The roof of this quadcopter carries the battery and steadies two camera uprights. Origin mid-body, x towards the tail, y across.

It rests on posts at (-59.5, ±19.5), (-29, ±15), (29.5, ±15) and (64.5, ±10), each with an M3 screw. The uprights are 2 mm thick, centred on y = ±15. They pass through with necks from x = -56.5 to -37.2. In a crash each takes 75 N forward, 15.5 mm above the roof's mid-plane, and its foot is held 32 mm below that plane, so it can push the roof forward with 75 x 47.5 / 32 = 111 N. Between them a camera pivots at x = -49.2, 15.5 mm below the roof. Its 14 mm lens reaches 15 mm ahead and looks forward and up.

Propellers sweep 63.5 mm round (±72.1, ±89.6); stay outside those circles. The 220 g battery presses down with 16 N and is strapped on, with the strap also passing through the roof ahead of it. The aerial socket, at x = 59.5, needs a 6.5 mm hole or a flange with M3 screws 12.2 mm apart across the body. 3,000 a year.

The plate is routed from 2 mm carbon and epoxy sheet, fibres along the body. Phenolic laminate is for fit samples only.

The battery load is mild. With 16 N midway between posts 58.5 mm apart, the moment is 234 N·mm. The lightening windows leave about 17 mm of width, so the stress is some 21 MPa. The waist is 33 mm wide, and a slot of 13.5 x 2.8 mm at x = -31 takes the strap.

At the nose, two prongs reach forward past the front posts. The edge between them is cut back to about x = -57, so the lens looks out past it, though at 40° its upper rim lies just under the edge. The front corners stay 3.2 mm outside the propeller circles.

The uprights' slots are 19.4 x 2.1 mm. Cross cuts square their ends, so the necks bear on flat faces. Only 2.9 mm remains between each slot and the front screw hole, and only 2.2 mm between the slot's rear end and the plate's outer edge, the plate's weak spot. The tail has holes for both kinds of aerial socket.

The part in CadQuery (millimetres):

```python
"""Top plate."""

import cadquery as cq

PLATE_T = 2
PLATE_CHAMFER = 0.3  # on the outline's top edge; the uprights' edges have the same
SCREW_HOLE = 3.2  # ISO 273, fine series
POSTS = [(-59.5, 19.5), (-29, 15), (29.5, 15), (64.5, 10)]
BAY_W = 28  # standard 28 mm FPV camera
CHEEK_Y = (BAY_W + PLATE_T) / 2
TAB_PLAY = 0.1  # of a neck in its slot, along and across
TAB_SLOT_W = PLATE_T + TAB_PLAY
RELIEF_D = 1.7  # width of the cross cuts at a slot's ends, so that flat faces bear
NECK = (-56.5, -37.2)  # of the upright, where it passes through the top plate
TOP_HALF = [
    (-56.8, 0, 20), (-58, 8.6, 1.5), (-70.2, 11.8, 0.8), (-67.8, 19, 2), (-61.8, 23.8, 2), (-56.3, 23.8, 2), (-52.5, 20.3, 2),
    (-36, 18.6, 2), (-33.5, 19.8, 2), (-26.3, 19.8, 2), (-22.5, 16.5, 2), (22.5, 16.5, 2), (26, 19, 2), (32, 19, 2),
    (36.8, 12.4, 2), (55, 10.8, 2), (59.3, 14.5, 1.5), (66.7, 13.4, 1.5), (69.8, 6.4, 1), (66.2, 4, 1.5)]
DECK_WINDOWS = [[(-20.2, 12, 0.8), (-16.8, 1.9, 0.8), (-5.6, 1.9, 0.8)],
                [(-9.5, 10.8, 0.8), (2, 2.8, 1), (13.6, 10.8, 0.8)],
                [(9.8, 1.9, 0.8), (21, 1.9, 0.8), (24, 12.1, 0.8)]]
LEAD_WINDOW_HALF = [(29.3, 0, 1.2), (34.7, 6.3, 1.2), (48.9, 5, 1.2), (47.3, 0, 2)]
STRAP_SLOT_X = -31
STRAP_SLOT = (13.5, 2.8)
GILL_AT = (-39.2, 5.4)
GILL = (7.6, 2)
GILL_ANGLE = 120
GILL_PITCH = 6.3
GILLS = 3
AERIAL_X = 59.5
AERIAL_D = 6.5  # SMA bulkhead socket
AERIAL_SCREWS = 12.2  # SMA two-hole flange
TAIL_HOLE_AT = (52.8, 4)
TAIL_HOLE_D = 2
SIDES = (-1, 1)


def flipped(corners):
    """The same corners on the other side of the long axis, in the opposite order."""
    return [(x, -y, *rest) for x, y, *rest in reversed(corners)]


def whole(half):
    return half + flipped([corner for corner in half if corner[1]])


def pairs(*points):
    return [(x, side * y) for x, y in points for side in SIDES]


def shape(corners):
    """A plate-thick polygon whose corners each have their own radius."""
    body = cq.Workplane("XY").polyline([corner[:2] for corner in corners]).close().extrude(PLATE_T)
    for x, y, radius in corners:
        body = body.edges(cq.selectors.NearestToPointSelector((x, y, PLATE_T / 2))).fillet(radius)
    return body


def cut_tab_slots(body, start, end):
    """A slot for each upright's neck, from start to end. A cross cut at each end squares it for the neck's end face."""
    middle, reach = (start + end) / 2, (end - start + TAB_PLAY - RELIEF_D) / 2
    return (
        body
        .pushPoints(pairs((middle, CHEEK_Y)))
        .rect(2 * reach, TAB_SLOT_W)
        .cutBlind(-PLATE_T)
        .pushPoints(pairs((middle - reach, CHEEK_Y), (middle + reach, CHEEK_Y)))
        .slot2D(PLATE_T - 2 * PLATE_CHAMFER + RELIEF_D, RELIEF_D, 90)
        .cutBlind(-PLATE_T)
    )


def deck_window_corners():
    """The corners of the windows under the battery."""
    return [*DECK_WINDOWS, *map(flipped, DECK_WINDOWS), whole(LEAD_WINDOW_HALF)]


plate = shape(whole(TOP_HALF)).faces(">Z").edges().chamfer(PLATE_CHAMFER)
for window in deck_window_corners():
    plate = plate.cut(shape(window))

plate = (
    plate.faces(">Z").workplane(origin=(0, 0, 0))
    .pushPoints([(STRAP_SLOT_X, 0)])
    .slot2D(*STRAP_SLOT, 90)
    .cutBlind(-PLATE_T)
)
for side in SIDES:
    plate = (
        plate
        .pushPoints([(GILL_AT[0] - k * GILL_PITCH, side * GILL_AT[1]) for k in range(GILLS)])
        .slot2D(*GILL, side * GILL_ANGLE)
        .cutBlind(-PLATE_T)
    )
plate = cut_tab_slots(plate, *NECK)

result = (
    plate
    .pushPoints(pairs(*POSTS, (AERIAL_X, AERIAL_SCREWS / 2)))
    .hole(SCREW_HOLE)
    .pushPoints([(AERIAL_X, 0)])
    .hole(AERIAL_D)
    .pushPoints(pairs(TAIL_HOLE_AT))
    .hole(TAIL_HOLE_D)
)
```
